- Two 12 mm cheeks of S355 form the tilting arm of a glass lifter. This part keeps them parallel, once at the arm's knee and once below its head.
- The cheeks' inner faces are 76 mm apart.
- Room along the cheeks: about 80 at the knee, between their rear edge and two vacuum tubes; about 90 below the head, up to the head's plate.
- Sideways load: a tenth of the 600 kg payload, 590 N.
- Open height at the knee: about 105 mm, between the arm's web below and the head's plate above, which both hold the cheeks upright.
- The tubes pass between the cheeks and must not be pinched.
- Two per machine, 400 a year.

The load is small. Cheeks that lean bend the rib at the knee across its 10 mm: at most half of the 590 N in each cheek over 105 mm, 31 N m, on 55 x 10² / 6 = 917 mm³. That is 34 MPa, a tenth of S355's yield strength. What matters is that the cheeks stay 76 apart during welding and don't lean over when a pane swings sideways.

A plain rectangle does both. It is laser-cut from 10 mm S355, the cheeks' own kind of steel, and welded in between them. Its 76 mm length is the gap itself, so it also serves as the spacer when the arm is set up.

The 55 mm width gives each end a useful length of weld, yet, set midway in its room at the knee, stays about 12 mm clear of the tubes. The same size fits below the head, so one blank serves both places and can't be mixed up.

The part in CadQuery (millimetres):

```python
"""Arm rib."""

import cadquery as cq

ARM_X = 50
ARM_T = 12

result = cq.Workplane("XY").box(2 * (ARM_X - ARM_T), 55, 10, centered=(True, False, False))
```
